A motor's rotor needs one of these at each end, 3,000 a year, to shut in its magnets and to give up metal when the rotor is balanced. Taking the end face of the iron core as datum, the ring sits against it on a ground shaft seat of 20.04, and the magnets form a ring from 34.4 to 40.4 diameter; the rotor must still pass a 42 bore, and one of the two rings also bears on a 23 mm shaft collar. It turns at 3,000 rpm at up to about 120 °C.

Steel here would lead flux from one magnet's end to the next, so I turn the ring from 6061-T6 aluminium, which isn't magnetic.

A bore of 20.00 gives 0.04 of interference on the shaft. Warmed by 100 K, aluminium outgrows steel by 20 × 11×10⁻⁶ × 100 = 0.022, so 0.018 remains, a little under half the grip, and glue backs it.

The outside is 39, below the magnets' own 40.4, so the ring is never the first to touch. With its 0.5 chamfer the flat face reaches 38 and covers 1.8 of the magnets' 3 mm. At 5 thick there is depth to drill: a 4 mm hole 3 deep, plus 1.2 for the drill's point, leaves 0.8 of floor and at radius 15 removes 0.12 g, or 1.7 g mm. Bore and seat face are turned in one chucking, so the ring sits square.

The model, in FreeCAD:

```python
"""Balancing ring. Drilled to balance the rotor; it also shuts in the magnets."""

import FreeCAD as App
import Part
from FreeCAD import Vector

LEAD = 0.5  # chamfer of the ring's four edges
CORE_BORE = 20
BALANCE_D = 39
BALANCE_T = 5


def section(*corners):
    """Half section of a round shape: corners are (diameter, z)."""
    points = [Vector(d / 2, 0, z) for d, z in corners]
    return Part.Face(Part.makePolygon(points + points[:1]))


def bush(outer, bore, length, lead=LEAD):
    """Half section of a ring on z = 0, with all four edges chamfered."""
    return section((bore, lead), (bore + 2 * lead, 0), (outer - 2 * lead, 0), (outer, lead),
                   (outer, length - lead), (outer - 2 * lead, length), (bore + 2 * lead, length), (bore, length - lead))


ring = bush(BALANCE_D, CORE_BORE, BALANCE_T).revolve(Vector(0, 0, 0), Vector(0, 0, 1), 360)

result = ring
Part.show(result)
```
